A 10.8 kg sealed battery stands in a tray inside the control box of a crane-hung lifter. A steel strap, 30 mm wide, runs over its top from front to back, with a gap of 4 mm between the two when the battery is the tallest of its size.

Fill that gap so that the battery can't rattle or hop when the lifter is set down or driven about in a van. The battery's top is 132 mm deep, and its height varies a little from maker to maker. The piece will be fixed to the strap before the strap goes on, and must stay springy for years in a closed, sometimes damp box. We need 150 a year.

The gap varies with the make of battery, so the filler has to give. Closed-cell foam does, and it doesn't soak up damp.

At 6 mm thick it is squeezed by 2 mm, a third, over the tallest battery. It thus keeps pressing if a battery is a little lower, but at 2 mm lower it only just touches. For such a make, measure the gap and cut the foam from sheet half as thick again as that.

It is as wide as the strap, 30 mm, so nothing overhangs to catch when the strap is slid on. At 100 mm long it covers most of the battery's 132 mm and stays clear of the strap's bend at the front. The corners have a 2 mm radius.

A flat rectangle needs no tool: it is cut by laser from sheet.

CAD program (FreeCAD, mm):

```python
"""Battery cushion."""

import FreeCAD as App
import Part
from FreeCAD import Vector

CUSHION_L = 100
CUSHION_T = 6

HOLD_W = 30

cushion = Part.makeBox(HOLD_W, CUSHION_L, CUSHION_T, Vector(-HOLD_W / 2, -CUSHION_L / 2, 0))
upright = [e for e in cushion.Edges if abs(e.CenterOfMass.z - CUSHION_T / 2) < 1e-6]
result = cushion.makeFillet(2, upright)
Part.show(result)
```
